A fuse switch needs a front cover that traps its handle hub and shares the ON stop. In mm, x runs right and z up from the hub's axis, y forward from the hood's face.

- Hood: face x -21.6 to 15.6, z ±48.6; 2.9 pilot holes at x -17 and 11, z -43.8. Behind face slots, its top wall (underside z 46.6) has windows 4 wide at x -14 and 8, y -11.9 to -9.4. Lips to locate the cap stand on the face up to y 3, at x -21.55 to -19.8 and 13.8 to 15.55, z ±34.
- Hub: flange ends at y 7; a 13.2 mm barrel runs on forward.
- Hub lug at ON: a flat 6.4 mm from the axis, facing 40° below left. It brings 1.45 kN, shared with a hood block up to y 3.
- Lock slider: front at y 3.1, moves 4.5 mm right. Its tab (x -14.5 to -11.7, z ±5, up to y 12) may show only at OFF.
- Lock spring: 5 mm across, x -11 to 6 at OFF, its axis at y 2.6, z 18.1. It is open to the front, so the cap must keep it in.

Dry cabinet, vented, V-0; 10,000 a year.

The cap has to hold hub and slider in place, show the OFF tab and take a blow from the hub. It is moulded in glass-filled PA6 V0 with 1.8 mm walls.

A 20.6 mm collar round the barrel reaches y 15. It is hollow on the left, so the tab slides under it and out of sight when the switch leaves OFF.

The stop block meets 3.7 mm of the lug's 6.5 mm of contact, so it takes about 0.83 kN. It is 4 mm thick, with two ribs behind it instead of a solid lump that would sink. Other ribs end 0.2 mm in front of the slider and hold it down.

Two hooks snap into the hood's windows, so only the lower edge needs screws. Their arms are about 1.2 mm thick and bend 0.8 mm over 9.5 mm: 1.5 × 1.2 × 0.8 / 9.5² = 1.6% strain. The screw heads lie in wells. Six curved slots vent the face.

CAD program (CadQuery, mm):

```python
"""Front cap.

The origin lies on the hub's axis, 63 mm behind the hood's face. x runs right and z up as in the brief, but y runs to the back.
"""

import cadquery as cq
from math import cos, radians, sin, tan

DRAFT = 0.6
WALL = 2
FACE = -72
BROW = -68
THROW = 90
MECH_LEFT, MECH_RIGHT = 22, 16  # from the hub's axis
MECH_MID = (MECH_RIGHT - MECH_LEFT) / 2
HOOD_FRONT = -63
HOOD_TOP = 49
HUB_D = 13
COLLAR_D = 20
COLLAR_H = 6
LOCK_TRAVEL = 4.5
SLIDER_Y = (-66.1, -63.2)
LUG_FLANK = 6.4
BAULK = 40
TAB_R, TAB_HALF = 14.5, 5
SLIDER = (-19.5, 9, -35.5, 15.3)
LOCK_SPRING = dict(wire=0.6, outer=5, active_coils=10, free_length=22, fitted_length=17)
LOCK_SPRING_AT = (-11, HOOD_FRONT - 2.6, SLIDER[3] + 2.8)
LOCK_POST_X = LOCK_SPRING_AT[0] + LOCK_SPRING["fitted_length"]
LIP_Z, LIP_H = 34, 3
CAP_SCREWS = [(MECH_MID + x, -43.8) for x in (-14, 14)]
CAP_SEAT, CAP_WALL, WELL_D, KNOCKOUT = -64.8, 1.8, 7.5, (MECH_MID, 42.2)
CAP_PAD, CAP_NOTCH = (MECH_MID - 17.6, MECH_MID + 17.6, -15.5, 15.5), (MECH_MID + 15.5, MECH_RIGHT, 31, 35.5)
CAP_HOOKS, BARB_Y, BARB_TIP, BARB_Z = (MECH_MID - 11, MECH_MID + 11), -53.5, -51.3, 46.3
SCREW_D = 3.5
SLOT_R = 20
SLOT_STEP = 4.1


def side(x):
    """A workplane whose axes are y and z."""
    return cq.Workplane("YZ", origin=(x, 0, 0))


def front(y):
    """A workplane whose axes are x and z; it extrudes towards -y."""
    return cq.Workplane("XZ", origin=(0, y, 0))


def rect(plane, u0, u1, v0, v1):
    return plane.moveTo((u0 + u1) / 2, (v0 + v1) / 2).rect(abs(u1 - u0), abs(v1 - v0))


def shield(y, height, mid, half, apex, r, draft):
    """The raised panel of the cap: straight sides, arched ends."""
    centre = apex - r
    top = half - height * tan(radians(draft))
    arches = (
        front(y)
        .pushPoints([(mid, centre), (mid, -centre)])
        .circle(r)
        .extrude(height, taper=draft)
        .union(rect(front(y), mid - half - 0.5, mid + half + 0.5, -centre, centre).extrude(height))
    )
    return (
        cq.Workplane("XY")
        .polyline([(mid - half, y), (mid + half, y), (mid + top, y - height), (mid - top, y - height)])
        .close()
        .extrude(apex + 1, both=True)
        .intersect(arches)
    )


def curved_slot(mid, top, width):
    """A slot along an arc of 52 degrees, through the face of the cap."""
    s, c = sin(radians(26)), cos(radians(26))
    y, w = top - SLOT_R, width / 2
    outer, inner = SLOT_R + w, SLOT_R - w
    return (
        front(FACE)
        .moveTo(mid - outer * s, y + outer * c)
        .threePointArc((mid, y + outer), (mid + outer * s, y + outer * c))
        .threePointArc((mid + SLOT_R * s + w * c, y + SLOT_R * c - w * s), (mid + inner * s, y + inner * c))
        .threePointArc((mid, y + inner), (mid - inner * s, y + inner * c))
        .threePointArc((mid - SLOT_R * s - w * c, y + SLOT_R * c - w * s), (mid - outer * s, y + outer * c))
        .close()
        .extrude(-CAP_WALL)
    )


def hub_stop(y, height, length):
    """The block that the hub's lug meets at ON, backed by two ribs; hood and cap have one each."""
    plane = front(y).transformed(rotate=(0, 0, BAULK - THROW)).center(0, -LUG_FLANK)
    block = rect(plane, 4.5, 10, -4, 0).extrude(height, taper=DRAFT)
    for u0, u1 in ((4.5, 6.2), (8.3, 10)):
        block = block.union(rect(plane, u0, u1, -length, 0).extrude(height, taper=DRAFT))
    return block


def cap_body(inset=0):
    """The outside of the front cap, or with an inset the room in it."""
    edge = inset + 0.4
    r = 2.3 - inset
    body = (
        rect(
            front(HOOD_FRONT),
            edge - MECH_LEFT + r,
            MECH_RIGHT - edge - r,
            edge - HOOD_TOP + r,
            HOOD_TOP - edge - r,
        )
        .offset2D(r)
        .extrude(HOOD_FRONT - BROW - inset, taper=1)
    )
    if not inset:
        body = body.faces("<Y").edges().fillet(0.7)
    body = body.union(
        shield(
            BROW + inset, BROW - FACE, MECH_MID, 17.7 - 0.7 * inset, 47.6 - 0.7 * inset, 22 - 0.7 * inset, draft=25
        )
    )

    notch = rect(front(FACE), *CAP_NOTCH)  # notch in the right edge
    if inset:
        notch = notch.offset2D(0.7 * inset)
    body = body.cut(notch.extrude(FACE - BROW - inset, taper=DRAFT))

    # wells for the screws
    wells = front(HOOD_FRONT if inset else FACE).pushPoints(CAP_SCREWS).circle((WELL_D + 1.5 * inset) / 2)
    if inset:
        return body.cut(wells.extrude(HOOD_FRONT - FACE, taper=-DRAFT))
    body = body.cut(wells.extrude(FACE - CAP_SEAT, taper=DRAFT))

    # the face is wider beside the hub
    body = body.union(rect(front(BROW), *CAP_PAD).extrude(BROW - FACE, taper=3))
    body = body.union(front(FACE).circle((COLLAR_D + 0.6) / 2).extrude(COLLAR_H, taper=4))
    return body.faces("<Y").edges().fillet(1)


def lip_room():
    """The notches in the cap's skirt that the hood's lips fill."""
    return rect(front(HOOD_FRONT), -MECH_LEFT - 1, MECH_RIGHT + 1, -LIP_Z - 0.4, LIP_Z + 0.4).extrude(
        LIP_H + 0.2, taper=5
    )


def tab_window(y, height, room):
    """The window of the lock tab, an arc about the hub."""
    return (
        front(y)
        .circle(TAB_R + room)
        .extrude(height, taper=DRAFT)
        .intersect(
            rect(front(y), -2 * TAB_R, -4, -TAB_HALF - room, TAB_HALF + room).extrude(height, taper=DRAFT)
        )
    )


inside, slider = FACE + CAP_WALL, SLIDER_Y[0] - 0.2
cap = cap_body().cut(cap_body(CAP_WALL))

# ribs hold the slider down, and a block stops the hub at ON
ribs = [(-TAB_R, SLIDER[1], SLIDER[3] - 2.2, SLIDER[3] - 0.8)]
for s in (1, -1):
    ribs.append((MECH_MID + s * 11, MECH_MID + s * 16.2, SLIDER[2] + 0.5, SLIDER[2] + 2.5))
for rib in ribs:
    cap = cap.union(rect(front(inside), *rib).extrude(inside - slider, taper=DRAFT))
cap = cap.union(hub_stop(inside, inside - slider, 17))

# keeps the lock spring in
cap = cap.union(
    rect(
        front(inside),
        LOCK_SPRING_AT[0] + LOCK_TRAVEL + 0.5,
        LOCK_POST_X - 0.5,
        LOCK_SPRING_AT[2] - 0.7,
        LOCK_SPRING_AT[2] + 0.7,
    ).extrude(-1.8, taper=DRAFT)
)

cap = cap.cut(front(slider).circle((HUB_D + 0.5) / 2).extrude(slider - FACE + COLLAR_H, taper=DRAFT))
cap = cap.cut(tab_window(inside, inside - FACE + 3.4, 0.3))  # window of the lock tab

# knock-outs for a direct handle
openings = (
    front(FACE)
    .center(*KNOCKOUT)
    .circle(3.9 / 2)
    .circle(2.5 / 2)
    .extrude(-CAP_WALL)
    .cut(front(FACE).center(*KNOCKOUT).polarArray(1.7, 30, 360, 3).rect(1.6, 0.7).extrude(-CAP_WALL))
)
for k in range(3):
    openings = openings.union(curved_slot(MECH_MID, 27 + k * SLOT_STEP, 1.8))
cap = cap.cut(openings.mirror("XY", union=True))

cap = cap.cut(front(CAP_SEAT).pushPoints(CAP_SCREWS).circle((SCREW_D + 0.3) / 2).extrude(-WALL))
cap = cap.cut(lip_room())

for x in CAP_HOOKS:  # hooks
    cap = cap.union(
        rect(front(BROW + 1), x - 3, x + 3, BARB_Z - 0.95, BARB_Z + 0.35).extrude(BROW + 1 - BARB_TIP, taper=DRAFT)
    )
    cap = cap.union(
        rect(front(BROW + 1), x - 3, x + 3, BARB_Z - 0.3, BARB_Z + 1.2).extrude(BROW + 1 - HOOD_FRONT, taper=DRAFT)
    )
    cap = cap.union(
        side(x)
        .polyline([(BARB_Y, BARB_Z), (BARB_Y, BARB_Z + 1.1), (BARB_Y + 0.5, BARB_Z + 1.1), (BARB_TIP, BARB_Z)])
        .close()
        .extrude(1.7, both=True)
    )

result = cap
```
